The rear deck closes a mobile robot's base behind its leg, and has to come off with the leg, buttons and wiring in place. From the base's centre, x is to the side and y to the rear. The base's rim is 221 mm out at y = 0 and 274 to the rear. Its sides and rear run toward corners at (±197, 250), which are rounded by 75 mm, and its top edge is rounded by 8 mm. The front deck's edge runs at y = -35 out to x = 154, then by (152, -72) to (240, -126). Two 10 mm thick leg supports stand at x = ±91 and reach back to y = 68. A cable grommet 38 x 16 mm is centred at (-46, -21). M5 screws come at (±125, 112), a 40 mm stop button at (141, 150) and six 23 mm bezels at y = 221, 30 mm apart about the centre. People put a foot on it behind y = 130, where a panel lies right under it, with openings up to 38 mm across their narrow way. Sixty are needed a year.

The panel beneath carries the foot, so the deck needs only to bridge the panel's openings, lie flat and take wear: 2 mm 5052-H32 sheet, laser-cut and powder coated. A heel that spreads 1000 N over a strip 60 mm wide and 38 mm long bends it to 1000 x 38 / 8 / (60 x 2² / 6) = 119 N/mm², and it yields at 160 or more. Its many openings cost only cutting time.

Its outline stays 8.5 mm inside the rim, on the flat behind the rounded edge, and leaves 0.5 mm to the front deck, or 0.7 mm along the slanted edges.

The leg supports stay in place, so their openings are slots, 12 mm wide and open to the front edge. The cable notch, 38 mm wide with 5 mm corners, opens the same way. The deck lifts over the buttons and then slides out to the rear, and the grommet slides along its notch.

The stop button and the bezels belong to the panel below. Their holes are 42 and 25 mm, 1 mm clear all round, so the deck lifts off over them and carries no wire. Two 5.5 mm holes take the M5 screws.

The model, in build123d:

```python
"""Rear deck."""

from functools import cache
from build123d import *

Z = Vector(0, 0, 1)
DOWN = (Align.CENTER, Align.CENTER, Align.MAX)
SIDES = (1, -1)  # the robot's left, the robot's right
GAP = 1
CLEAR = {3: 3.4, 4: 4.5, 5: 5.5, 6: 6.6, 8: 9}
BASE_FRONT, BASE_REAR = -274, 274  # length
FRONT_CORNER, REAR_CORNER, WAIST_HALF = (226, -232), (197, 250), 221
FRONT_R = 50
REAR_R = 75
RIM_W = 8
REAR_DECK_T = 2
DECK_SPLIT = [(0, -35), (154, -35), (152, -72), (240, -126)]
DECK_SCREWS = {-1: [(s * 189, -108) for s in SIDES], 1: [(s * 125, 112) for s in SIDES]}
DECK_NOTCH = (-46, 38, -13)
STOP_AT = (141, 150)
STOP_CAP_D = 40
PANEL_UNITS = {"wheels release": "Release button", "leg release": "Release button", "arms release": "Release button", "start": "Start button", "switch": "Main switch", "charge": "Charge socket"}
PANEL_Y = 221
PANEL_PITCH = 30
BEZEL_D = 23
PANEL_AT = {name: ((k - (len(PANEL_UNITS) - 1) / 2) * PANEL_PITCH, PANEL_Y) for k, name in enumerate(PANEL_UNITS)}
FLANGE_Z = 86
CHEEK_T = 10
CHEEK_FOOT = (-32, 68)


def facing(point, way):
    """A place at point whose z looks along way."""
    return Location(Plane(Vector(point), z_dir=way))


def level(points, z):
    return [Vector(x, y, z) for x, y in points]


def both_sides(half):
    """An outline from its half on +x."""
    return [*half, *((-x, y) for x, y in reversed(half) if x)]


def drill(points, way, d, depth, lead=0):
    with Locations(*[facing(p, -way) for p in points]):
        Cylinder(d / 2, depth, align=DOWN, mode=Mode.SUBTRACT)
        if lead:
            Cone(d / 2, d / 2 + lead, lead, align=DOWN, mode=Mode.SUBTRACT)


@cache
def base_plan(grow=0):
    (fx, fy), (rx, ry) = FRONT_CORNER, REAR_CORNER
    with BuildSketch() as plan:
        with BuildLine():
            ThreePointArc((-fx, fy), (0, BASE_FRONT), (fx, fy))
            ThreePointArc((rx, ry), (0, BASE_REAR), (-rx, ry))
            for s in SIDES:
                ThreePointArc((s * fx, fy), (s * WAIST_HALF, 0), (s * rx, ry))
        make_face()
        fillet([v for v in plan.vertices() if v.Y < 0], FRONT_R)
        fillet([v for v in plan.vertices() if v.Y > 0], REAR_R)
        if grow:
            offset(amount=grow)
    return plan.sketch.face()


notch_x, notch_w, notch_end = DECK_NOTCH
with BuildPart() as part:
    with BuildSketch():
        add(base_plan(-RIM_W - 0.5))
        Polygon(*both_sides([*((x + 0.5 * bool(x), y + 0.5) for x, y in DECK_SPLIT), (240, -300)])[::-1], align=None, mode=Mode.SUBTRACT)
        with Locations(*[(s * (FLANGE_Z + CHEEK_T / 2), CHEEK_FOOT[1] + GAP) for s in SIDES]):
            RectangleRounded(CHEEK_T + 2 * GAP, 200, 1, align=(Align.CENTER, Align.MAX), mode=Mode.SUBTRACT)
        with Locations((notch_x, notch_end)):
            RectangleRounded(notch_w, 50, 5, align=(Align.CENTER, Align.MAX), mode=Mode.SUBTRACT)
    extrude(amount=REAR_DECK_T)
    drill(level(DECK_SCREWS[1], 0), Z, CLEAR[5], REAR_DECK_T)
    drill(level([STOP_AT], 0), Z, STOP_CAP_D + 2 * GAP, REAR_DECK_T)  # it lifts off over the buttons
    drill(level(PANEL_AT.values(), 0), Z, BEZEL_D + 2 * GAP, REAR_DECK_T)

result = part.part
```
